Users of a pH meter set the stiffness of its arm by hand, at two joints. This part is what they turn.

- It screws onto an M4 stainless bolt that stands 6 mm out of the floor of a round recess in the arm. The recess is 29 mm across and 2 mm deep.
- On that floor lie a washer and a spring washer, 9 mm across. They are 1.45 mm high together as set, and 1.3 mm when pressed flat. The part must press on them and on nothing else.
- Setting takes about 75 N mm, and a firm turn 350 N mm, between thumb and finger.
- The thread is adjusted again and again, and must not wear out.
- The washers should be hidden.
- It is wiped with water or 70% ethanol, at 5 to 60 °C.
- 10,000 are needed each year.

350 N mm is a lot for a small round knob, so I give it a fin across its full width. Pushed at its ends, some 25 mm apart, the fin needs 350 / 25 = 14 N from thumb and finger. It narrows from about 9 mm at the base to 6.7 mm at the top, so it also leaves the mould easily.

ABS is tough enough and moulds cheaply at this number. An M4 thread cut in it would wear, so a 4.95 mm bore takes a brass insert, 5 mm long. The bolt reaches 4.55 mm into it, and the bore is 6 mm deep.

The base is 28 mm across and leaves 0.5 mm all round in the recess. Its rim reaches down 1 mm and hides the washers. As set, it stops 0.45 mm above the floor; the spring washer is flat after 0.15 mm, so the rim never touches.

Two pockets from below keep the fin's side walls at 2 to 2.5 mm, which avoids sink marks.

The model, in CadQuery:

```python
"""Knob. z runs out of the arm from the face that presses on the spring washer, as set 1.45 mm above the recess's floor."""

import cadquery as cq

KNOB = 28
FIN = (9.5, 8)


def turned(*outline):
    """An outline of (r, z), revolved about z."""
    return cq.Workplane("XZ").polyline(outline).close().revolve(360, (0, 0), (0, 1))


knob = turned((0, -1), (KNOB / 2, -1), (KNOB / 2 - 0.1, 1.2), (KNOB / 2 - 1, 1.9), (0, 2.6))

fin = (
    cq.Workplane("XY")
    .rect(KNOB + 6, FIN[0] + 0.6)
    .extrude(FIN[1], taper=12)
    .intersect(
        turned((0, 0), (KNOB / 2 - 0.2, 0), (KNOB / 2 - 1.2, FIN[1] - 1), (KNOB / 4, FIN[1]), (0, FIN[1]))
    )
)

recess = cq.Workplane("XY", origin=(0, 0, -1)).circle((KNOB - 3.6) / 2).extrude(1)

pocket_plan = cq.Sketch().push([(-7.8, 0), (7.8, 0)]).rect(7, 5).reset().vertices().fillet(1)
pockets = cq.Workplane("XY").placeSketch(pocket_plan).extrude(FIN[1] - 2.5, taper=6)

bore = cq.Workplane("XY").circle(4.95 / 2).extrude(6)  # for the insert

result = knob.union(fin).cut(recess).cut(pockets).cut(bore)
```
